A wooden chest's drawers must stop with their fronts flush with the case. Each drawer gets two of these parts, on the oak rail that it slides over. The drawer fronts are 20 mm thick, and their lower edge runs on the rail; the drawer's bottom passes 10.5 mm above it. The rail is 80 mm deep, with its grain across the chest. A full drawer weighs 18 kg and may be pushed home at 0.5 m/s. With ten in a chest, the yearly need is 600.

The drawer's bottom has to pass over the stop and the front has to hit it, so its height lies between nothing and 10.5 mm. I take 6 mm: 4.5 mm of clearance, and a 6 mm band of contact low on the front. It sits 20 mm behind the rail's face, which brings the front flush.

A plain oak block is enough, sawn from planed strip and left bare for glue. It measures 50 mm along the rail and 25 deep. Its grain follows the rail's, so the two swell together and the glue is not strained.

The pushed drawer brings ½ × 18 × 0.5² = 2.25 J. If everything gives 1 mm, that is 2,250 N on average, or 1,125 N a stop. Over 50 × 25 mm of glue it makes 0.9 MPa, and over the 50 × 6 mm face 3.8 MPa. Oak and wood glue both take that.

CAD program (CadQuery, mm):

```python
"""Drawer stop."""

import cadquery as cq

STOP_L = 50
STOP_W = 25
STOP_T = 6

result = cq.Workplane("XY").box(STOP_L, STOP_W, STOP_T, centered=(True, False, False))
```
